The shaft of a 150 W servo motor carries magnet, bearings and encoder hub, and drives a clamped pulley. Distances are in mm from its tail end.

- Encoder hub: bore 4 H7, barrel 7 across; it must stop at 7.9. Its M2.5 set screw bears at 1.8.
- Rear bearing: 6 bore, from 13.9 to 18.9; inner ring 8.9 across.
- Magnet ring: 16 bore, 20.6 outside, from 23.9 to 58.9; glued, and fitted from the tail.
- Front bearing: 8 bore, from 65.4 to 72.4; inner ring 12.5 across. It is fitted from the output end and held by a 0.8 circlip.
- Output: 8 h6, plain, ending at 97.9.

Loads: 78 N sideways at 92.9, 54 N inward, 1.43 N m peak, up to 6000 rpm. The rotor must be balanced after the magnet is on. 30,000 a year.

Every seat is round and on one axis, so the shaft is turned from C45 bar and then ground between centres.

Diameters fall from a 17 mm collar to both ends, so each piece slides to its own shoulder. The magnet stops on the collar; its 15.94 mm core leaves 0.03 mm all round for glue. The bearings stop on necks of 11 and 8 mm, lower than their inner rings. Journals are 0.005 mm over the bore for a light press.

Reliefs 0.9 mm wide let the grinding wheel run out at the shoulders. The one at the rear of the front bearing's seat is 7.6 mm across and the weakest place: the rear bearing's 36 N x 49.9 mm / 43 mm³ = 42 MPa in bending, and about 50 MPa with the peak torque, modest for C45.

The collar, and 1.5 mm of core beyond the magnet, are there to be ground for balance. A flat 0.3 mm deep on the tail takes the set screw.

The model, in OpenSCAD:

```openscad
// Rotor shaft.

$fn = 96;
eps = 0.01;

SHAFT_D = 8;  // 8 h6, without a key
SHAFT_OUT = 25;
TIP_CHAMFER = 0.5;
FLANGE_L = 9.5;
FRAME_L = 45;
BRACKET_L = 8;
REAR_L = 32;
Z_BRACKET = REAR_L;
Z_FRAME = Z_BRACKET + BRACKET_L;
Z_FLANGE = Z_FRAME + FRAME_L;
Z_FACE = Z_FLANGE + FLANGE_L;
LEAD_IN = 0.3;
FRONT_BEARING = [8, 22, 7, 12.5];  // 608
REAR_BEARING = [6, 15, 5, 8.9];  // 696
Z_FRONT_BEARING = 87;
Z_REAR_BEARING = 35.5;
RING_GROOVE = 7.6;
SHEET_T = 0.35;
SHEETS = 100;
Z_STACK = 45.5;
STACK_L = SHEETS * SHEET_T;
CORE_D = 15.94;
COLLAR_D = 17;
FRONT_NECK_D = 11;
REAR_NECK_D = 8;
BALANCE_LAND = 1.5;  // the rotor is balanced by grinding on the collar and on the core's free end
JOURNAL_FIT = 0.005;  // the journals are k5
TAIL_D = 3.985;
TAIL_NECK_D = 5.8;
Z_TAIL = 21.6;
Z_TAIL_STEP = 34.5;
FLAT_DEPTH = 0.3;  // for the hub's set screw
FLAT_L = 3.8;
RELIEF_W = 0.9;  // run-outs and centres for grinding
RELIEF_DEPTH = 0.2;
CENTRE_D = 1.6;
JOURNAL_LEAD = 0.5;
Z_TIP = Z_FACE + SHAFT_OUT;
HOUSING_T = 2;
BOARD_T = 1;
SENSOR_T = 0.9;
GRATING_T = 0.5;
OPTICAL_GAP = 0.6;
HUB_BORE = 4;
HUB_BARREL = 2.5;
Z_HOUSING = Z_BRACKET - HOUSING_T;
Z_SENSOR = Z_HOUSING - BOARD_T;
Z_DISC_SEAT = Z_SENSOR - SENSOR_T - GRATING_T - OPTICAL_GAP;

shoulder = Z_DISC_SEAT + HUB_BARREL;
rear = Z_REAR_BEARING + REAR_BEARING[2];
front = Z_FRONT_BEARING + FRONT_BEARING[2];
core = Z_STACK + STACK_L;
core_start = Z_STACK - BALANCE_LAND;
centre = CENTRE_D / 2 / tan(30);

// The two ends of a step of the shaft, as (radius, z).
function step(d, start, end) = [[d / 2, start], [d / 2, end]];

// A cone that starts a step, c wide and c high.
function lead(d, z, c) = [[d / 2 - c, z]];

outline = concat(
    [[0, Z_TAIL + centre], [CENTRE_D / 2, Z_TAIL]],
    // tail, its relief and its neck
    lead(TAIL_D, Z_TAIL, LEAD_IN),
    step(TAIL_D, Z_TAIL + LEAD_IN, shoulder - RELIEF_W),
    step(HUB_BORE - 2 * RELIEF_DEPTH, shoulder - RELIEF_W, shoulder),
    step(TAIL_NECK_D, shoulder, Z_TAIL_STEP),
    // rear journal, its relief and its neck
    step(REAR_BEARING[0] + JOURNAL_FIT, Z_TAIL_STEP + JOURNAL_LEAD, rear - RELIEF_W),
    step(REAR_BEARING[0] - 2 * RELIEF_DEPTH, rear - RELIEF_W, rear),
    step(REAR_NECK_D, rear, core_start),
    // core, its relief and the collar
    lead(CORE_D, core_start, LEAD_IN),
    step(CORE_D, core_start + LEAD_IN, core - RELIEF_W),
    step(CORE_D - 2 * RELIEF_DEPTH, core - RELIEF_W, core),
    step(COLLAR_D, core, core + BALANCE_LAND),
    // front neck, relief and journal
    step(FRONT_NECK_D, core + BALANCE_LAND, Z_FRONT_BEARING),
    step(FRONT_BEARING[0] - 2 * RELIEF_DEPTH, Z_FRONT_BEARING, Z_FRONT_BEARING + RELIEF_W),
    step(FRONT_BEARING[0] + JOURNAL_FIT, Z_FRONT_BEARING + RELIEF_W, front),
    // ring groove and output
    step(RING_GROOVE, front, front + RELIEF_W),
    step(SHAFT_D, front + RELIEF_W, Z_TIP - TIP_CHAMFER),
    lead(SHAFT_D, Z_TIP, TIP_CHAMFER),
    [[CENTRE_D / 2, Z_TIP], [0, Z_TIP - centre]]
);

difference() {
    // the shaft stands on its tail (z = 0)
    translate([0, 0, -Z_TAIL])
        rotate_extrude()
            polygon(outline);

    // flat on the tail
    translate([-TAIL_D / 2, FLAT_DEPTH - 3 * TAIL_D / 2, -eps])
        cube([TAIL_D, TAIL_D, FLAT_L + eps]);
}
```
